This bar ties together the tops of two upright rails in the backpack of a walking exoskeleton, and carries the therapist's tablet. Datum: the centre of the bar's top face, with x toward the wearer.

- Rails: inner faces 144 mm apart, each 28 mm deep. An M4 screw comes through each rail at x = 0, 4 mm below the top face.
- Tablet foot: stands on the top face. Two M4 screws come down through it at x = 2 mm, 15 mm either side of the middle.
- Load: a 0.3 kg tablet, and a fingertip pressing with 20 N up to 100 mm from the bar.
- A circuit board's edge lies 17 mm below the top face.
- The wearer carries it, so grams count.
- 50 a year, used indoors.

The load is small: 20 N at 100 mm is 2 Nm. What sets the section is thread. An M4 screw into each end needs metal around it, so the bar is 8 mm thick, which leaves 2 mm either side of the thread and stays well clear of the board.

I mill it from 6061 flat bar, 28 mm wide to match the rails, and tap the ends with the bar standing. The end threads are 10 mm deep, and the tablet's two threads go right through.

Between those threads the metal does little. Two pockets from below, each 22 × 35 mm, leave a 2.5 mm skin and 3 mm edges. They start 22 mm from the middle, clear of the tablet's screws at 15 mm, and stop 15 mm short of the ends, where the tapping drills reach about 12 mm in. Anodising finishes it.

The part in FreeCAD (millimetres):

```python
"""Top bar. The origin lies in the top face, 7 mm from its centre on the side away from the wearer."""

import FreeCAD as App
import Part
from FreeCAD import Vector

BACK_HALF = 80
RAIL_T = 8
BLOCK_X = (-27, 21)
RAIL_BACK = -7
RAIL_TOP = 345
TOP_BAR_T = 8
BLOCK_HALF = BACK_HALF - RAIL_T
RAIL_SCREWS = [(-17, -98), (7, RAIL_TOP - TOP_BAR_T / 2)]
PITCH = {2.5: 0.45, 3: 0.5, 4: 0.7, 5: 0.8, 6: 1, 8: 1.25, 10: 1.5}  # ISO 261, coarse
Y, Z = Vector(0, 1, 0), Vector(0, 0, 1)


def seat(at, out):
    """Where a screw bears or a hole begins: Z points out of the work."""
    return App.Placement(Vector(*at), App.Rotation(Z, out))


def seats(points, z, out):
    return [seat((x, y, z), out) for x, y in points]


def block(x0, x1, y0, y1, z0, z1, r=0):
    corner = Vector(min(x0, x1), min(y0, y1), min(z0, z1))
    box = Part.makeBox(abs(x1 - x0), abs(y1 - y0), abs(z1 - z0), corner)
    if r:
        upright = [e for e in box.Edges if abs(e.CenterOfMass.z - (z0 + z1) / 2) < 1e-6]
        box = box.makeFillet(r, upright)
    return box


def drilled(shape, places, d, depth):
    drill = Part.makeCylinder(d / 2, depth, Vector(0, 0, -depth))
    for place in places:
        shape = shape.cut(drill.transformed(place.toMatrix()))
    return shape


def tapped(shape, places, size, depth, blind=True):
    shape = drilled(shape, places, size, depth)
    if blind:
        shape = drilled(shape, places, size - PITCH[size], depth + 3 * PITCH[size])
    return shape


FOOT_SCREWS = [(9, -15), (9, 15)]

part = block(RAIL_BACK, BLOCK_X[1], -BLOCK_HALF, BLOCK_HALF, -TOP_BAR_T, 0)
part = tapped(part, [seat((RAIL_SCREWS[1][0], k * BLOCK_HALF, -TOP_BAR_T / 2), Y * k) for k in (-1, 1)], 4, 10)
part = tapped(part, seats(FOOT_SCREWS, 0, Z), 4, TOP_BAR_T, blind=False)
for k in (-1, 1):
    part = part.cut(block(RAIL_BACK + 3, BLOCK_X[1] - 3, k * 22, k * 57, -TOP_BAR_T, -2.5, 8.2))

result = part
Part.show(result)
```
